A robot's wrist tilts in a fork. A reducer carries it on one side; on the other it needs a journal that runs in a ball bearing. Datum: the tilting body's side face, distances outward in mm.

- Tilting body (aluminium): a 70 bore and six M5 threads, 9 deep, on an 82 circle.
- Bearing 95 x 120 x 13, from 10 to 23. The journal holds its inner ring; the outer ring may slide in the fork.
- The reducer alone sets the tilt axis, so the journal must be able to find that line at assembly.
- Two motor leads pass through the middle with their sockets on, 36 across.
- A cover's inside lies 61 out. The leads bend aside under it, so the part and its screw heads must end by 35.
- Radial load up to 5 kN; tilt ±120°.
- The bearing must come out without a puller.
- 300 a year.

Sockets 36 across must pass, and the bearing's bore is 95. That leaves room for a thick ring with a 56 bore, turned from C45 tube and blackened.

The bearing seat is k6, and a 102 collar at 23 stops the inner ring. The part ends at 27. Bearing seat and pilot are turned in one chucking, so they run true to each other.

The pilot is 69.8 in the 70 bore. This play is deliberate: the part floats until its screws are tight, and bearing and reducer settle on one line. Friction then carries the load. Six M5 at about 6.5 kN each hold 39 × 0.15 = 5.85 kN against 5. That margin is thin and is to be tested.

Two M6 threads on the screw circle press the trunnion off the tilting body together with its bearing. The bore's edges are bevelled where the leads pass.

CAD program (CadQuery, mm):

```python
"""Trunnion."""

import math
import cadquery as cq

RUN = 0.2  # the pilot's play in its bore, on the diameter
CLEAR = {3: 3.4, 4: 4.5, 5: 5.5, 6: 6.6, 8: 9, 10: 11, 12: 13.5, 16: 17.5, 20: 22}


def ring(circle, count, start=0):
    return [(circle / 2 * math.cos(a := math.radians(start + 360 * k / count)), circle / 2 * math.sin(a)) for k in range(count)]


BEARING = (95, 120, 13)
BEARING_Y = -58
TILT_HALF = 48
TRUNNION_PILOT = 70
TRUNNION_CIRCLE, TRUNNION_L, TRUNNION_COLLAR, TRUNNION_BORE = 82, 27, 102, 56
TRUNNION_SPOTS = ring(TRUNNION_CIRCLE, 6)
TRUNNION_JACKS = ring(TRUNNION_CIRCLE, 2, 90)  # they press it out, with its bearing


def turned(outline):
    """Revolves an outline of (diameter, z) about z."""
    return cq.Workplane("XZ").polyline([(d / 2, z) for d, z in outline]).close().revolve(360, (0, 0), (0, 1))


def make_trunnion():
    seat, shoulder = BEARING[0] + 0.02, BEARING[2] - BEARING_Y - TILT_HALF  # the seat is k6
    pilot = TRUNNION_PILOT - RUN  # it floats until the screws are tight, so that bearing and reducer run in line
    trunnion = turned([
        (TRUNNION_BORE + 2, -5), (pilot - 1, -5), (pilot, -4.5), (pilot, 0),
        (seat - 2, 0), (seat, 1), (seat, shoulder),
        (TRUNNION_COLLAR, shoulder), (TRUNNION_COLLAR, TRUNNION_L),
        (TRUNNION_BORE + 4, TRUNNION_L), (TRUNNION_BORE, TRUNNION_L - 2), (TRUNNION_BORE, -4),
    ])
    return (
        trunnion.faces(">Z").workplane(origin=(0, 0, TRUNNION_L))
        .pushPoints(TRUNNION_SPOTS).hole(CLEAR[5], TRUNNION_L)
        .pushPoints(TRUNNION_JACKS).hole(6, TRUNNION_L)
    )


result = make_trunnion()
```
